Under the blade disc of a robotic mower, a plate that turns freely slides over the ground and keeps the spinning disc off it. Datum: the spindle's axis and the underside of the plate's carrier, z up, mm.

- Carrier: reaches out to radius 39.2; three 2.9 screws from below on radius 36, 120° apart; heads 2.4 high.
- Bearing in the carrier: outer ring 58 outside and 49.5 inside, flush with z 0. The plate must keep it from dropping out.
- A cap Ø49.7 turns with the disc in the middle and reaches down to z -3.2.
- Blade screws: heads Ø10 on radius 93, midway between the carrier's screws. They must come out from below with the plate in place.
- The blades reach radius 120 and need their outer 15 free.
- Ground load up to 126 N; wet grass, grit, stones.
- 60,000 a year.

Grit wears a plastic plate, and plain steel rusts once it is scratched. Aluminium 5052 sheet, 1.2 thick, does neither quickly, and it is blanked and formed in two press strokes.

The middle is raised 3.5, so the face that meets the ground lies at z -4.7. The cap then stays 1.5 above that face and the screw heads 1.1, and neither drags on the lawn. The raised part is flat to radius 44, enough for the carrier and its screws.

The central hole is 53. It clears the turning cap by 1.6 all round and still covers the bearing's outer ring by 2.5, so the plate itself retains the bearing. Three holes of 11 let the blade screws through.

The plate ends at radius 102, which leaves 18 of each blade free. Over its last 7 the rim rises 2.5, so it rides up on tufts instead of digging in.

The model, in CadQuery:

```python
"""Skid plate. Here z = 0 is the face that meets the ground; the carrier's underside, the brief's z 0, lies at z = 4.7."""

import math
import cadquery as cq


def lean(height, angle):
    return abs(height) * math.tan(math.radians(angle))


def polar(r, angle):
    return r * math.cos(math.radians(angle)), r * math.sin(math.radians(angle))


BLADE = (35, 18, 0.6)
BLADE_EYE = 8
BLADE_R = 120 - BLADE[0] + BLADE_EYE
SKID_R = 102
SKID_T = 1.2
SKID_HOLE = 53
SKID_RIM = 2.5
SKID_DISH, SKID_FLAT = 3.5, (44, 58)      # its middle is raised, so that cap and screws lie above the face that meets the ground
SKID_SCREWS = [polar(36, 90 + 120 * k) for k in range(3)]
ACCESS, ACCESS_HOLE = [polar(BLADE_R, 30 + 120 * k) for k in range(3)], 11      # the blades' screws pass through these


def skid_line(lift, start):
    """One face of the skid plate, from a radius to its raised rim: corners (radius, height, bend)."""
    knee = SKID_R - 7 - lift * lean(1, 10)
    near, far = (r + lift * lean(1, 7) for r in SKID_FLAT)
    return [
        (start, lift + SKID_DISH, 0),
        (near, lift + SKID_DISH, 8 + lift),
        (far, lift, 8 - lift),
        (knee, lift, 8 - lift),
        (SKID_R, lift + (SKID_R - knee) * SKID_RIM / 7, 0),
    ]


corners = skid_line(0, SKID_HOLE / 2) + skid_line(SKID_T, SKID_HOLE / 2)[::-1]
section = cq.Sketch().polygon([(x, z) for x, z, _ in corners + corners[:1]])
for x, z, bend in corners:
    if bend:
        section = section.reset().vertices(cq.selectors.NearestToPointSelector((x, z, 0))).fillet(bend)
section = section.reset()

plate = (
    cq.Workplane("XZ")
    .placeSketch(section)
    .revolve(360, (0, 0, 0), (0, 1, 0))
)
screw_holes = cq.Workplane("XY").pushPoints(SKID_SCREWS).circle(3.2 / 2).extrude(SKID_DISH + SKID_T)
access_holes = cq.Workplane("XY").pushPoints(ACCESS).circle(ACCESS_HOLE / 2).extrude(SKID_T + SKID_RIM)

result = plate.cut(screw_holes).cut(access_holes)
```
